Where a motor's coils turn round outside the stator core, the copper of two phases lies close together, with up to 460 V between them. Enamel alone isn't trusted there. One separator is needed at each end of the core, 6,000 a year.

- From the core's middle, the coil heads reach from 45.5 to 72.5 mm. The slots' own insulation ends at 45.5.
- The first phase lies inside radius 57 and the second outside it. A third phase starts at radius 64.
- Nothing else stands in the way up to 80 mm from the core's middle.
- The separator is put in by hand after winding, must follow the round of the coils, and is then soaked in varnish and baked with them.
- It takes copper's room, so it should be thin.

Baking and years beside hot copper call for aramid paper, which also soaks up varnish and so bonds to the coils. A sheet of 0.25 mm stands several thousand volts, ample for 460 V, and bends round by hand.

The piece is a plain band at radius 57, between the two phases. At 29 mm it is 2 mm wider than the coil heads are long. It lies from 45.5 to 74.5 mm from the core's middle, so its outer edge stands 2 mm beyond the copper and lengthens the path round it. The inner edge meets the slots' insulation. With the same outer edge, a strip only as wide as the coil heads are long, 27 mm, would stop 2 mm short there and leave just enamel and varnish between the phases.

With straight edges and no holes, it is cut flat as a strip on a steel-rule die.

The part in OpenSCAD (millimetres):

```openscad
// Inner phase paper.

$fn = 360;

PHASE_R = 57;
PHASE_W = 29;
PHASE_T = 0.25;

eps = 0.01;

// A plain ring about X.
module band(x0, x1, d0, d1) {
    translate([x0, 0, 0])
        rotate([0, 90, 0])
            difference() {
                cylinder(h = x1 - x0, d = d1);
                translate([0, 0, -eps])
                    cylinder(h = x1 - x0 + 2 * eps, d = d0);
            }
}

// A strip that is laid round between two phases' end turns; its lap is left out.
// x = 0 is the strip's own middle, which lies 60 from the core's middle.
module make_phase_paper(r) {
    band(-PHASE_W / 2, PHASE_W / 2, 2 * r, 2 * (r + PHASE_T));
}

make_phase_paper(PHASE_R);
```
